Discs are gripped by their rims between four small rollers, two on each finger. This is the roller.

- Disc: 100 mm in diameter, 0.5 to 3 mm thick, up to 0.2 kg, with a rim that must not be marked. It may lie flat, so the rollers also carry its weight sideways.
- The rim should stand 6.7 to 7.4 mm from the roller's axis, whatever the thickness.
- Axle: a fixed stainless sleeve, 4.94 mm in diameter, between two cheeks 5.98 mm apart when clamped. The roller turns on it without oil, slowly and only while a disc settles.
- Room round the axis: 9 mm radius.
- Load: 17 N toward the axis, 59 N at worst.
- 400 a year, and no money for a mould.

Acetal is softer than a steel disc and slides on stainless steel without oil, so one material serves rim and bearing. At 400 a year without a mould it is turned from rod, with groove and bore cut in one chucking so that they run true.

A 120° groove centres any thickness. Its root is rounded to 1.5 mm, which puts the bottom 6.73 mm from the axis. A 0.5 mm disc sits just above that, at 6.75 mm, and a 3 mm disc rests on the flanks at 7.37 mm. The flanks stop a flat-lying disc from sliding off sideways.

The outside is 16 mm, inside the 9 mm radius, and the groove takes 5.2 mm of the 5.7 mm width.

The 5 mm bore has 0.06 mm of play on the sleeve, and 0.28 mm remains between the cheeks, so clamping can't pinch the roller. Inside its chamfers the bore bears over 5.1 mm: 59 / (4.94 × 5.1) = 2.3 MPa.

CAD program (CadQuery, mm):

```python
"""Roller."""

import math
import cadquery as cq

LEAD = 0.3  # lead-in chamfer
ROLLER_D, ROLLER_W = 16, 5.7
VEE_ANGLE, VEE_DEPTH, VEE_R = 120, 1.5, 1.5  # the groove holds the rim of the thinnest disc 1 mm off the finger
VEE_W = 2 * VEE_DEPTH * math.tan(math.radians(VEE_ANGLE / 2))
ROLLER_BORE = 5

vee = (
    cq.Sketch()
    .polygon([
        (ROLLER_D / 2, -VEE_W / 2),
        (ROLLER_D / 2, VEE_W / 2),
        (ROLLER_D / 2 - VEE_DEPTH, 0),
        (ROLLER_D / 2, -VEE_W / 2),
    ])
    .vertices("<X")
    .fillet(VEE_R)
)
groove = cq.Workplane("XZ").placeSketch(vee).revolve(360, (0, 0, 0), (0, 1, 0))

roller = (
    cq.Workplane("XY")
    .circle(ROLLER_D / 2)
    .extrude(ROLLER_W / 2, both=True)
    .cut(groove)
    .faces(">Z")
    .workplane(origin=(0, 0, 0))
    .hole(ROLLER_BORE)
    .faces("|Z")
    .edges(cq.selectors.RadiusNthSelector(0))
    .chamfer(LEAD)
)

result = roller
```
